Design the rear left length of the band that joins an unmanned aircraft's removable nose dome to its lower nose shell. 24 a year.

Datum: x aft from the nose, y from the centre plane, z up from the ground.
- Length: x 590, against the next length, to x 890. The flank narrows from y 149 to 133.
- Lower shell: 2 mm thick, top edge at z 319.
- Dome: 2 mm thick, bottom edge at z 346, its rear lower corner at x 890 rounded to a radius of 14 mm. It comes off often, by an M4 screw at x 800, z 356.
- Rear neighbour: its lip reaches forward to x 876, 2.15 mm under the skin line.
- Deck: top at z 331, edge 5 mm inside the skin line.
- A 10 mm tube starts at x 630, y 131, z 348 and heads for x 1,130, y 92, z 408. It is laid in from inboard, and pulls an estimated 1.8 kN along its axis in a hard landing.
- Outdoors, rain and salt air.

The band must close a seam, take a screw and hold a heavily loaded tube, all on a curved flank. At 24 a year that suits sintered PA12, which needs no tool.

The visible strip is 4.8 mm thick. Lips run from it behind both shells, down to z 303 and up to z 366, so the lower shell has a face to bond to and the dome one to rest on. Behind x 876 only 2 mm remains, to lap the neighbour's lip. An 11 mm boss takes a heat-set M4 insert, because the dome's screw is undone often.

The tube lies in a 60 mm groove that opens inboard. Half its girth is bonded: 1,800 N / (π × 5 × 60 mm²) = 1.9 MPa on average. That is modest for epoxy on metal, but on PA12 epoxy holds only a few MPa, even on a roughened face, so the margin is unproven. Roughen the groove, and pull a bonded sample to twice the load, 3.6 kN, before the first flight. The groove's block stands on the deck, which shares the pull. A row of flush rivet marks runs along the strip.

The model, in CadQuery:

```python
"""Left rear sill. It is drawn on the right, at +y, and mirrored at the end, so it lies at -y; the brief gives y as a distance."""

import math
import cadquery as cq

WALL = 2
BOND = 0.15  # glue line between curved faces
LIP_IN = 4.8  # depth below the skin of a lip's inner face
HULL = [  # x, half width, keel, crown
    (0, 0, 319, 319), (8, 38, 287, 358), (26, 66, 264, 387), (49, 88, 244, 416), (84, 110, 225, 448),
    (130, 129, 211, 482), (175, 141, 203, 508), (225, 149, 200, 529), (290, 154, 199, 546), (393, 156, 200, 553),
    (497, 153, 202, 547), (588, 149, 205, 533), (680, 144, 207, 513), (806, 137, 209, 482), (900, 133, 211, 462),
    (980, 132, 213, 456), (1050, 132, 213, 455), (1116, 132, 189, 455), (1216, 132, 147, 454), (1280, 132, 119, 454),
    (1345, 132, 104, 453), (1640, 132, 104, 453), (1700, 132, 115, 451), (1730, 132, 135, 451), (1746, 132, 168, 450),
    (1758, 132, 205, 450), (1790, 132, 223, 450), (2170, 132, 223, 445), (2475, 120, 223, 443), (2560, 113, 225, 440),
    (2720, 90, 245, 420), (2855, 58, 275, 391), (2900, 45, 288, 378)]
NOSE_SEAM_Z, BODY_SEAM_Z, SHAFT_Z = 319, 307, 333
FULLNESS = [  # x, height of the widest line, fullness above and below it (2 is an ellipse), draft in degrees
    (0, NOSE_SEAM_Z, 2.2, 2.3, 1.5), (1000, NOSE_SEAM_Z, 2.3, 2.4, 1.5), (1110, BODY_SEAM_Z, 2.4, 2.5, 1.5),
    (1345, BODY_SEAM_Z, 2.4, 3, 1.5), (1640, BODY_SEAM_Z, 2.4, 3, 1.5), (1800, BODY_SEAM_Z, 2.4, 2.4, 1.5), (2170, BODY_SEAM_Z, 2.4, 2.4, 1.5),
    (2575, BODY_SEAM_Z, 2.3, 2.2, 1.5), (2780, SHAFT_Z, 2, 2, 0), (2900, SHAFT_Z, 2, 2, 0)]
DOME_Z, DOME_CORNER = 346, 14
BAY_X = 890
LIP, SEAM = 14, 0.2
SILL_Z = (303, 366)
SILL_JOINTS = (290, 590)  # the sill is sintered in lengths
DOME_SCREW_X, DOME_SCREW_Z = (130, 350, 560, 800), 356
RIVET_D, RIVET_PITCH = 3.2, 26
RIVET_DEEP = 0.4
PLY = 6
STAY, STAY_ENDS = (10, 1), [(630, 131, 348), (1130, 92, 408)]  # the stay is the tube in the groove: its diameter and wall, its front and rear ends
STAY_LAP = 60
STAY_SEAT = 2.5
DECK_Z = 325


def sin(degrees):
    return math.sin(math.radians(degrees))


def cos(degrees):
    return math.cos(math.radians(degrees))


def peg(place, d, low, high):
    return cq.Workplane(place).workplane(offset=low).circle(d / 2).extrude(high - low)


def bisect(table, u):
    """How many of the table's rows lie at or before u."""
    low, high = 0, len(table)
    while low < high:
        mid = (low + high) // 2
        low, high = (low, mid) if u < table[mid][0] else (mid + 1, high)
    return low


def glide(table, u):
    """The row at u, on curves that pass through the table's rows and never overshoot them."""
    us = [row[0] for row in table]
    k = min(max(bisect(table, u) - 1, 0), len(us) - 2)

    def rate(i):
        return [(q - p) / (us[i + 1] - us[i]) for p, q in zip(table[i][1:], table[i + 1][1:])]

    def slope(i):
        if i in (0, len(us) - 1):
            return rate(min(i, len(us) - 2))
        return [2 * p * q / (p + q) if p * q > 0 else 0 for p, q in zip(rate(i - 1), rate(i))]

    h = us[k + 1] - us[k]
    t = (u - us[k]) / h
    return [(1 + 2 * t) * (1 - t) ** 2 * a + t * (1 - t) ** 2 * h * p + t * t * (3 - 2 * t) * b + t * t * (t - 1) * h * q
            for a, b, p, q in zip(table[k][1:], table[k + 1][1:], slope(k), slope(k + 1))]


def hull_lines(inset):
    """Side, keel and crown as fine lines of (x, value, slope)."""
    table = [(math.sqrt(x), *rest) for x, *rest in HULL]
    lines = [[(inset, v, way * math.pi / 2)] for v, way in zip(HULL[0][1:], (1, -1, 1))]
    for k in range(1, 4001):
        u = table[-1][0] * k / 4000
        for line, way, v, ahead in zip(lines, (1, -1, 1), glide(table, u), glide(table, u + 1e-4)):
            slope = math.atan2(ahead - v, 2e-4 * u)
            line.append((u * u + way * inset * math.sin(slope), v - way * inset * math.cos(slope), slope))
    return lines


SKIN = hull_lines(0)


def hull_row(x, lines):
    row = []
    for line in lines:
        k = min(max(bisect(line, x), 1), len(line) - 1)
        (a, p, _), (b, q, _) = line[k - 1], line[k]
        row.append(p + (q - p) * (x - a) / (b - a))
    return (*row, *glide(FULLNESS, x))


def stations():
    """Where the loft has sections: 32 apart, and gradually closer where the outline turns."""
    lines = SKIN
    runs = [max(math.dist(line[k][:2], line[k - 1][:2]) for line in lines) for k in range(30, len(lines[0]))]
    turns = [max(abs(line[k][2] - line[k - 1][2]) for line in lines) for k in range(30, len(lines[0]))]
    steps = [max(min(32, 0.15 * run / (turn + 1e-9)), 5) for run, turn in zip(runs, turns)]
    for order in (range(len(steps)), range(len(steps))[::-1]):
        for before, k in zip(order, order[1:]):
            steps[k] = min(steps[k], steps[before] + 0.2 * runs[k])
    xs, gone = [0.15], 0
    for (x, _, _), run, step in zip(lines[0][30:], runs, steps):
        gone += run / step
        if gone >= 1:
            xs.append(x)
            gone -= 1
    return xs + [xs[-1] + 30]


STATIONS = stations()


def hull_point(x, turn, lines=SKIN):
    """turn: 0 on the right side, 90 on the crown, 270 on the keel."""
    half, keel, crown, mid, above, below, draft = hull_row(x, lines)
    high, n = (crown - mid, above) if sin(turn) >= 0 else (mid - keel, below)
    r = (abs(cos(turn)) ** n + abs(sin(turn)) ** n) ** (-1 / n)
    return cq.Vector(x, (half - sin(draft) * high * r * abs(sin(turn))) * r * cos(turn), mid + high * r * sin(turn))


def hull_section(x, lines):
    _, keel, crown, mid, _, _, draft = hull_row(x, lines)
    edges = []
    for way, high in ((1, crown - mid), (-1, mid - keel)):
        points = [hull_point(x, way * 9 * k, lines) for k in range(21)]
        ends = [cq.Vector(0, -sin(draft), way * end) * (high * math.pi / 20) for end in (1, -1)]
        edges.append(cq.Edge.makeSpline(points, tangents=ends, parameters=[float(k) for k in range(21)], scale=False))
    return cq.Wire.assembleEdges(edges)


def hull(inset=0):
    """The solid body from the nose to past BAY_X, less a skin as thick as inset."""
    lines = hull_lines(inset)
    xs = STATIONS[:sum(x <= BAY_X for x in STATIONS) + 3]
    return cq.Workplane(obj=cq.Solid.makeLoft([hull_section(x + inset * max(0, 1 - x / 60), lines) for x in xs]))


def between(x0, x1, z0=0, z1=700):
    """A block over the right half."""
    return cq.Workplane("XY", origin=(x0, 0, z0)).box(x1 - x0, 200, z1 - z0, centered=False)


def skin_at(x, turn):
    """A place on the skin: z points outward and x aft."""
    aft = hull_point(x + 0.5, turn) - hull_point(x - 0.5, turn)
    around = hull_point(x, turn + 0.2) - hull_point(x, turn - 0.2)
    return cq.Plane(hull_point(x, turn), aft, around.cross(aft))


def turn_at(x, z):
    low, high = -90, 90
    for _ in range(24):
        low, high = ((low + high) / 2, high) if hull_point(x, (low + high) / 2).z < z else (low, (low + high) / 2)
    return low


def flank_at(x, z):
    """The place on the skin at that height."""
    return skin_at(x, turn_at(x, z))


def stay_place():
    """At the stay's front end: z runs along it, x lies level and to the right."""
    front, rear = (cq.Vector(*end) for end in STAY_ENDS)
    return cq.Plane(front, cq.Vector(0, 0, 1).cross(rear - front), rear - front)


STAY_BORE = STAY[0] + 2 * BOND


def sill_length(x0):
    """The band between dome and nose shell, with a lip inside each, from x0 to the bay."""
    dome = between(0, BAY_X, DOME_Z, 700).edges("|Y and >X and <Z").fillet(DOME_CORNER)
    corner = between(x0, BAY_X - SEAM, NOSE_SEAM_Z + SEAM, DOME_Z + 0.6 * DOME_CORNER).cut(dome)
    part = (
        hull().intersect(corner)
        .cut(hull(WALL).intersect(between(BAY_X - LIP - SEAM, BAY_X + 5)))
        .union(hull(WALL + BOND).intersect(between(x0, BAY_X - LIP - 0.5, *SILL_Z)))
        .cut(hull(LIP_IN))
    )
    # Boss behind the lip, with its hole for a heat-set M4 insert
    screw = flank_at(DOME_SCREW_X[-1], DOME_SCREW_Z)
    part = part.union(peg(screw, 11, -11, -LIP_IN + 1)).cut(peg(screw, 5, -12, 0))
    for x in range(x0, BAY_X - 20, 2 * RIVET_PITCH):
        part = part.cut(peg(flank_at(x, NOSE_SEAM_Z + 8), RIVET_D, -RIVET_DEEP, 2))
    return part


def make_right_rear_sill():
    """With a block that stands on the deck; the stay is bonded in its groove, which opens inboard."""
    r = STAY_BORE / 2
    place = stay_place()
    seat = (
        cq.Workplane(place)
        .center((30 - r) / 2, (r + STAY_SEAT - 40) / 2)
        .rect(30 + r, 40 + r + STAY_SEAT)
        .extrude(STAY_LAP)
        .edges(cq.selectors.ParallelDirSelector(place.zDir))
        .fillet(1)
        .intersect(hull(LIP_IN - 1))
        .intersect(between(0, BAY_X, z0=DECK_Z + PLY + BOND))
    )
    groove = (
        cq.Workplane(place)
        .workplane(offset=-1)
        .center(-1.5 * r, 0)
        .slot2D(5 * r, 2 * r)
        .extrude(STAY_LAP + 2)
    )
    return sill_length(SILL_JOINTS[1]).union(seat).cut(groove)


result = make_right_rear_sill().mirror("XZ")
```
